- Closes one end of a ceiling fan filter unit's foot, 1210 x 600 mm, and carries half its final filter.
- Datum: middle of the foot, at ceiling-tee level.
- Front run (y -300) ends at x -1, rear run (y 300) at x -156; other pieces follow. Plates 42 mm high, bonded inside, seal both joints.
- Below: foam tape, 12 x 1.5 mm, on the tees.
- Above: a flat frame at z 50.5. Eleven M4 screws with 12 mm washers, driven from below: 20 mm inside the edge, at y ±77.5 and ±232.5, x -232.5, -387.5 and -542.5, and x -77.5 in front. Nuts may lie 1 mm off.
- A grille passes up inside, 17 mm from the edge.
- Three brackets: pairs of 4 mm rivets 51 mm apart, at z 26.5, centred on x -304 (both runs) and y 0; 42 N each.
- Wiped with alcohol; 300 a year.

The part must bridge 49 mm from tape to frame along three sides. I fold it as a channel from laser-cut 1.5 mm 5052 sheet. Clear anodising leaves no paint to chip over a clean room.

The lower flange is 15 mm wide. That gives 12 mm of flat for the tape beyond the 3 mm bend, and stays 2 mm clear of the grille. The upper flange is 30 mm wide, since the washers reach 26 mm in. Holes of 6 mm let the M4 screws float 1 mm. Between its bends the wall is flat for 43 mm, enough for the 42 mm plates. The flanges are mitred at the corners. Their folds stop 3.5 mm short of each corner, above and below, which leaves four notches 3 mm high. Left open, they would let air from the ceiling void into the room. After anodising I therefore fill all four, and the 0.7 mm slits of the mitres behind them, with polyurethane sealant, and wipe it flush so that tape and frame lie flat. It must cure before any alcohol touches it.

The legs are 604 and 449 mm long, and the long one's corner is folded last. The short leg then leans toward the press brake's ram, but its upper flange, the nearest part, stays (600 - 449 - 30)/√2 = 86 mm from the ram's plane. A second leg of 604 mm would strike it.

The part in FreeCAD (millimetres):

```python
"""Tall end base."""

import FreeCAD as App
import Part
from FreeCAD import Vector

ALU = 1.5  # thickness of this sheet, and of the frame above it
ALU_BEND = 2 * ALU
TAPE, TAPE_GAP = 1.5, 1.0  # free and squeezed
SMALL_RIVET_HOLE = 4.1
LENGTH = 1210
WIDTH = 600
END, SIDE = LENGTH / 2, WIDTH / 2
FOOT_Z = 53  # lower edge of the unit's housing, over frame and squeezed tape
BASE_Z, BASE_TOP = TAPE, FOOT_Z - TAPE_GAP - ALU
BASE_JOINT = 2
BASE_RIM, BASE_FLANGE = 15, 30  # its lower and upper flange
BASE_SCREW, BASE_PITCH, BASE_SCREW_COUNTS = 20, 155, (8, 4)  # inset, pitch, and how many along a side and an end
BASE_SCREW_HOLE = 6
BASE_LINK = 2 * BASE_PITCH  # the brake can't close a half with two long legs, so a straight link fills the rear
BRACKET_X, BRACKET_PITCH, BRACKET_RIVET_Z = 304, 51, 26.5  # the pairs of rivets
X, Y, Z = Vector(1, 0, 0), Vector(0, 1, 0), Vector(0, 0, 1)
BOTH = (-1, 1)


def pair(offset, middle=0):
    return (middle - offset, middle + offset)


def row(first, last, count):
    return [first + (last - first) * k / (count - 1) for k in range(count)]


BASE_SCREW_X, BASE_SCREW_Y = (row(*pair(BASE_PITCH * (count - 1) / 2), count) for count in BASE_SCREW_COUNTS)


def hole(point, out, d, reach=6):
    return Part.makeCylinder(d / 2, 2 * reach, point - out * reach, out)


def flange(start, end, back, rise, length, t, mitres=(0, 0)):
    """A square fold. Its outside corner runs from start to end; the sheet lies toward back and the flange stands toward rise."""
    start, run, r = Vector(*start), (Vector(*end) - Vector(*start)).Length, 2 * t
    along = (Vector(*end) - start) * (1 / run)

    def face(*corners):
        points = [start + along * s + back * u + rise * v for s, u, v in corners]
        return Part.Face(Part.makePolygon(points + points[:1]))

    bend = face((0, r, 0), (run, r, 0), (run, r, t), (0, r, t)).revolve(start + (back + rise) * r, rise.cross(back), 90)
    leg = face((0, 0, r), (run, 0, r), (run - mitres[1], 0, length), (mitres[0], 0, length)).extrude(back * t)
    return [bend, leg]


def rounded_block(inset, radius):
    """A block as high as the flat of the wall, with its two corners at the end rounded."""
    height = BASE_TOP - BASE_Z - 2 * ALU_BEND
    block = Part.makeBox(END - inset, 2 * (SIDE - inset), height, Vector(0, inset - SIDE, BASE_Z + ALU_BEND))
    corners = [e for e in block.Edges
               if abs(e.CenterOfMass.x - (END - inset)) < 0.01 and abs(abs(e.CenterOfMass.y) - (SIDE - inset)) < 0.01
               and abs(e.Length - height) < 0.01]
    return block.makeFillet(radius, corners)


def base_holes():
    cutters = []
    for offset in pair(BRACKET_PITCH / 2):
        cutters.append(hole(Vector(END, offset, BRACKET_RIVET_Z), X, SMALL_RIVET_HOLE))
        for way in BOTH:
            cutters.append(hole(Vector(BRACKET_X + offset, way * SIDE, BRACKET_RIVET_Z), Y, SMALL_RIVET_HOLE))
    screws = [(x, way * (SIDE - BASE_SCREW)) for way in BOTH for x in BASE_SCREW_X if x > 0]
    screws += [(END - BASE_SCREW, y) for y in BASE_SCREW_Y]
    cutters += [hole(Vector(x, y, BASE_TOP - ALU), Z, BASE_SCREW_HOLE) for x, y in screws]
    return cutters


def make_base_half():
    start = {-1: BASE_JOINT / 2, 1: (BASE_LINK + BASE_JOINT) / 2}
    wall = rounded_block(0, ALU_BEND).cut(rounded_block(ALU, ALU))
    for way in BOTH:
        wall = wall.cut(Part.makeBox(start[way], SIDE, BASE_TOP, Vector(0, min(0, way * SIDE), 0)))
    folds = []
    corner = ALU_BEND + 0.5  # the notches and mitre slits are filled with sealant, which is left off
    for z, back, width in ((BASE_Z, Z, BASE_RIM), (BASE_TOP, Z * -1, BASE_FLANGE)):
        mitre = width - ALU_BEND
        folds += flange((END, corner - SIDE, z), (END, SIDE - corner, z), back, X * -1, width, ALU, (mitre, mitre))
        for way in BOTH:
            folds += flange((start[way], way * SIDE, z), (END - corner, way * SIDE, z), back, Y * -way, width, ALU, (0, mitre))
    base = wall.multiFuse(folds).removeSplitter()
    return base.cut(base_holes())


result = make_base_half().mirror(Vector(0, 0, 0), X)
Part.show(result)
```
